The lower bay of a robot is shut by a door that rises 300 mm behind the upper door. Datum: robot centre and floor.

- Two steel arms carry it. Their flanges face forward 202 mm ahead of centre, each with three 3.3 mm holes, 160.5 mm off the middle, at 355, 480 and 605 mm height.
- In front, the upper door's rims reach back to 226 mm ahead of centre. Behind, the bay's lip stands at 196 and the door posts at 180.
- The upper door's arms run from 189 mm off the middle, about 200 mm ahead.
- Shut, it covers the bay from the sill's top at 272 to at least 580 mm, and overlaps the upper door. Raised, it stays under a roof at 986, and under the heads of two screws that hang from it to 983, 150 mm off the middle and 215 mm ahead.
- Guests lean on it with 100 N; one arm lifts it with 54 N.
- White, wipeable, light; 2,000 a year.

The door has to be light, because its weight adds to the force on a trapped hand, yet stiff enough to lean on. A 3 mm ABS shell does both if its edges are turned in. I wrap the sides back round 42 mm corners and give top and bottom rims that reach 18 mm behind the face.

The face lies 222 mm ahead of centre, so it passes the upper door's rims with 4 mm to spare. The sides end at 182, 2 mm before the posts, and the rounded corners leave room for the other door's arms. It is 384 mm wide and runs from 274 to 682 mm, so raised it stops 4 mm under the roof and shut it laps well behind the upper door. Under the roof's two screw heads only 1 mm is left: if the door overruns its 300 mm by more, its top rim strikes them.

Six bosses stand up to the arms' flanges, with 2.3 mm pilots for 2.9 mm tapping screws. No screw shows outside. The mould draws fore and aft; the rims lean 0.6 degrees for it.

The part in build123d (millimetres):

```python
"""Lower door."""

import functools
import math
from build123d import *

UP = (0, 0, 1)
REAR = (0, 1, 0)
RIGHT = (1, 0, 0)
UNDER = (Align.CENTER, Align.CENTER, Align.MAX)
SIDES = (-1, 1)
PILOT = {2.9: 2.3, 3.5: 2.8}  # holes for thread-forming screws


def tan(degrees):
    return math.tan(math.radians(degrees))


WIDTH, DEPTH, CORNER = 420, 480, 60
WALL = 3
DEEP_DRAFT = 0.6
SEAM = 1
PANEL_GAP = 2
CORNER_Y = DEPTH / 2 - CORNER  # where the corners meet the flat sides
INSIDE_R = WALL / 2
LOWER_INSET, LOWER_Z0, LOWER_Z1, LOWER_RIM = 18, 274, 682, 18
STROKE, PINION_Z = 300, 630
LOWER_Z = PINION_Z - STROKE / 2
MAST_X = 185.5
MAST_WEB = 5
RAIL_H = 13
ARM_T = 2
ARM_Y0 = -202
ARM_BOSS = 7.5
ARM_BOSS_DZ = (-125, 0, 125)
LOWER_ARM_X = MAST_X - MAST_WEB / 2 - RAIL_H - ARM_T


def at(point, way=UP, across=None):
    """A place whose z points along way."""
    return Plane(point, x_dir=across or (REAR if way[0] else RIGHT), z_dir=way).location


def bosses(places, d, length):
    """Drafted posts, d across at their free ends, which lie at the places and face along their z."""
    with BuildPart() as posts:
        with Locations(*places):
            Cone(d / 2 + length * tan(DEEP_DRAFT), d / 2, length, align=UNDER)
    return posts.part


def pilots(places, screw, deep):
    """Drafted holes for thread-forming screws."""
    with BuildPart() as pins:
        with Locations(*places):
            Cone(PILOT[screw] / 2 - deep * tan(DEEP_DRAFT), PILOT[screw] / 2, deep, align=UNDER)
    return pins.part


@functools.cache
def front_hull(half, front, r, z0, z1, back, splay=0, top_r=0, foot_r=0):
    """The front of a box with round corners, from y = -front to back. Top and bottom open rearward by the draft, the sides by splay."""
    rise, spread = (front + back) * tan(DEEP_DRAFT), (front + 100) * tan(splay)
    with BuildPart() as hull:
        with BuildSketch() as outline:
            Polygon((-half, -front), (half, -front), (half + spread, 100), (-half - spread, 100), align=None)
            fillet(outline.vertices().group_by(Axis.Y)[0], r)
        extrude(amount=z1 + 50)
        with BuildSketch(Plane.YZ):
            Polygon((-front - 1, z0), (back, z0 - rise), (back, z1 + rise), (-front - 1, z1), align=None)
        extrude(amount=WIDTH, both=True, mode=Mode.INTERSECT)
        for end, radius in ((-1, top_r), (0, foot_r)):
            if radius:
                fillet([e for e in hull.faces().sort_by(Axis.Z)[end].edges() if e.center().Y < back - 0.1], radius)
    return hull.part


def panel_hull(inset, z0, z1, back=-CORNER_Y - PANEL_GAP, edge=0):
    return front_hull(WIDTH / 2 - inset, DEPTH / 2 - inset, CORNER - inset, z0, z1, back, 0, edge, edge)


def panel_hollow(inset, z0, z1, rim):
    """The room in a wrap-round panel, and the way past its top and bottom rims."""
    return panel_hull(inset + WALL, z0 + WALL, z1 - WALL, -CORNER_Y - SEAM / 2, INSIDE_R) + panel_hull(inset + rim, z0 - 80, z1 + 80, -CORNER_Y - SEAM / 2)


LOWER_PANEL = (LOWER_INSET, LOWER_Z0, LOWER_Z1, LOWER_RIM)


def panel(inset, z0, z1, rim):
    with BuildPart() as shell:
        add(panel_hull(inset, z0, z1, edge=1.5))
        add(panel_hollow(inset, z0, z1, rim), mode=Mode.SUBTRACT)
    return shell.part


sizes = LOWER_PANEL
arm_x = LOWER_ARM_X
arm_z = LOWER_Z

inset, z0, z1, rim = sizes
ends = [at((side * (arm_x - ARM_BOSS), ARM_Y0, arm_z + dz), REAR) for side in SIDES for dz in ARM_BOSS_DZ]
with BuildPart() as leaf:
    add(panel(*sizes))
    add(bosses(ends, 6.5, 30) & panel_hull(inset + WALL / 2, z0, z1))  # for the arms
    add(pilots(ends, 2.9, 11), mode=Mode.SUBTRACT)

result = leaf.part
```
